Behind the equipment floor of our sweeping robot a gap remains up to the rear door. Close it, so that road dust stays below. The filter, 1.3 kg, is drawn out over this piece, and someone may lean on it with 100 N.

All distances run rearward from the floor's rear edge, or sideways from the middle. The floor is 3 mm thick, and your top must be level with it.
- Two frame posts stand from 2.5 to 27.5 behind, between 250 and 275 sideways. You may fix to them.
- Foam on the door faces you at 48 behind, as far as 217 sideways. Further out, foam faces you at 68 behind, and at 273 sideways. It wants 2 mm of squeeze.
- Two litter boxes are lifted straight up past it, once they are pushed 4 forward, off the screw heads behind them: front faces then 54 behind, 203 to each side.

300 a year.

A flat plate does all this, with its joints to floor and posts sealed, so it is laser cut from S235 sheet with no bends, and welded to the posts.

Between the posts it is a strip about 50 mm deep and 500 long. A hand's 100 N in the middle gives 12.5 N m if the ends only rest. At 3 mm that is 12,500 / 74 = 169 MPa. At 2 mm it would be 379, beyond yield. And 3 mm continues the floor without a step for the filter to catch on.

The outline follows the foam. The middle edge lies 50 mm behind the floor, across 436 mm, which leaves the rising boxes 4 mm. The ends reach back to 70 mm and out to 275, behind the posts, with outer corners rounded at 20. Towards the floor the plate narrows to pass between the posts with 0.5 mm each side.

It also ends 0.5 mm short of the floor. Left open, that slit, 499 mm long, would let dust rise, and so would whatever the welds leave open at the posts. Both are filled with polyurethane sealant once the floor is screwed down, wiped flush so that the filter doesn't catch. It stays elastic, as the plate gives under a hand. Even if all 100 N went into the floor through 100 mm of the joint, 3 mm deep, that would be 0.33 MPa, and such a sealant bears over 1.

The model, in CadQuery:

```python
"""Rear bulkhead. It carries the floor on to the door; the filter slides out over it.
Sealant, which is left off, fills its joints to floor and posts.
X points forward, and the floor's rear edge lies at x = -125. The plate's underside is z = 0."""

import math
import cadquery as cq


def cos(degrees):
    return math.cos(math.radians(degrees))


def tan(degrees):
    return math.tan(math.radians(degrees))


BELT_Z = 433
WALL = 3
SEAL_HALF = 12
SHELL_Z = BELT_Z + 1
SHELL_REAR, REAR_LEAN = -238, 3
PANEL_Y = 230  # seams between the side shells and roof, nose and door
TUBE = 25
POST_X = (-140, 575)
POST_Y = 262.5
FRAME_HALF = POST_Y - TUBE / 2
MID_Z = 662
FLOOR_T = 3
FLOOR_ENDS = (-125, 502)
BAY_GAP = 28
BULKHEAD_NOTCH = 20  # across the doorway, so that the hoppers lift straight out of the open drawer
PANEL_X = POST_X[0] - TUBE / 2


def rear_x(z, inset=0):
    return SHELL_REAR + (z - SHELL_Z) * tan(REAR_LEAN) + inset / cos(REAR_LEAN)


rear, front, half = round(rear_x(MID_Z, WALL)) + BAY_GAP, FLOOR_ENDS[0] - 0.5, POST_Y + TUBE / 2

plate = (
    cq.Workplane("XY")
    .moveTo((rear + front) / 2, 0)
    .rect(front - rear, 2 * half)
    .extrude(FLOOR_T)
    .edges("|Z and <X")
    .fillet(20)
)
doorway = (
    cq.Workplane("XY")
    .moveTo(rear, 0)
    .rect(2 * BULKHEAD_NOTCH, 2 * (PANEL_Y - SEAL_HALF))
    .extrude(FLOOR_T)
    .edges("|Z")
    .fillet(2)
)
posts = (
    cq.Workplane("XY")
    .pushPoints([(front, -half), (front, half)])
    .rect(2 * (front - PANEL_X), 2 * (half - (FRAME_HALF - 0.5)))
    .extrude(FLOOR_T)
)

result = plate.cut(doorway).cut(posts)
```
